For linkages that pull at right angles, the servo pack needs a horn with link points in four directions, 90 degrees apart, at several radii between 4 and 8 mm. Links are bent from 0.9 mm wire.

It pushes onto the servo's spline: 20 serrations, 4.8 mm over the tips, 4.4 mm at the roots, 2.8 mm high, standing on a turret that is 11.4 mm across. A 1.7 x 5 mm tapping screw along the axis holds it; the head is 3.2 mm across. Users fit and remove it by hand and must feel no play.

Stall torque is 150 N mm, and all of it may go through one link. Keep within 11 mm of the axis. One goes in each pack, 1,000,000 packs a year.

Each arm has three 1 mm holes, at 4.2, 6.0 and 7.8 mm from the axis. The first just clears the 6.7 mm hub, and 0.78 mm of material stands between holes.

With the whole torque on an outer hole, the link pulls with 150 / 7.8 = 19 N. At the hub's edge this bends the arm with 19 x 4.4 = 84 N mm. An arm 3.8 mm wide and 1.3 thick sees 84 / 3.13 = 27 MPa there. On an inner hole, 36 N press on 0.9 x 1.3 mm: 31 MPa. PA6 bears both. So the horn can be moulded whole, serrations included, and it spans 19.4 mm.

The socket is 2.5 mm deep, less than the spline's 2.8, so the horn seats on the spline's end and stays clear of the turret. It is 0.03 mm tight, which a thumb can push on and which leaves no play. A 4.3 mm recess takes the screw's head, and a cone at the mouth guides the serrations in.

CAD program (CadQuery, mm):

```python
"""Cross horn."""

import math
import cadquery as cq

SPLINE_D, SPLINE_ROOT, SPLINE_TEETH = 4.8, 4.4, 20  # 4.8 mm micro servo spline
HORN_H = 4.29
HORN_T = 1.3
HORN_HUB_D = 6.7
HORN_RECESS_D, HORN_RECESS_DEPTH, HORN_SCREW_HOLE = 4.3, 0.7, 2
HORN_SOCKET_DEPTH, HORN_GRIP = 2.5, 0.03  # a push fit on the spline
LINK_HOLE, LINK_PITCH = 1, 1.78
CROSS_SPAN, CROSS_ARM_W, CROSS_FIRST_HOLE = 19.36, 3.8, 4.2


def polar(radius, degrees):
    return radius * math.cos(math.radians(degrees)), radius * math.sin(math.radians(degrees))


def spline_outline(z, grip=0.0):
    """The output's serrations at height z; with grip, the socket of a horn."""
    step = 360 / SPLINE_TEETH
    tooth = [(SPLINE_ROOT, -0.5), (SPLINE_D, -0.14), (SPLINE_D, 0.14)]
    points = [polar((d - grip) / 2, (k + share) * step) for k in range(SPLINE_TEETH) for d, share in tooth]
    return cq.Workplane("XY", origin=(0, 0, z)).polyline(points).close()


def horn(plan):
    """A horn with the given arms: its face lies on z = 0, and its splined socket opens upward."""
    hub = cq.Workplane("XY").circle(HORN_HUB_D / 2).extrude(HORN_H)
    socket = spline_outline(HORN_H, HORN_GRIP).extrude(-HORN_SOCKET_DEPTH)
    lead_in = cq.Workplane(
        obj=cq.Solid.makeCone(SPLINE_ROOT / 2 - 0.05, SPLINE_D / 2 + 0.15, 0.4, pnt=cq.Vector(0, 0, HORN_H - 0.4))
    )
    recess = cq.Workplane("XY").circle(HORN_RECESS_D / 2).extrude(HORN_RECESS_DEPTH)
    screw_hole = cq.Workplane("XY").circle(HORN_SCREW_HOLE / 2).extrude(HORN_H)
    return plan.union(hub).cut(socket).cut(lead_in).cut(recess).cut(screw_hole)


def link_holes(first, count, arms):
    return [polar(first + k * LINK_PITCH, arm * 360 / arms) for arm in range(arms) for k in range(count)]


plan = (
    cq.Workplane("XY")
    .slot2D(CROSS_SPAN, CROSS_ARM_W)
    .extrude(HORN_T)
    .union(cq.Workplane("XY").slot2D(CROSS_SPAN, CROSS_ARM_W, 90).extrude(HORN_T))
    .cut(
        cq.Workplane("XY")
        .pushPoints(link_holes(CROSS_FIRST_HOLE, 3, 4))
        .circle(LINK_HOLE / 2)
        .extrude(HORN_T)
    )
)

result = horn(plan)
```
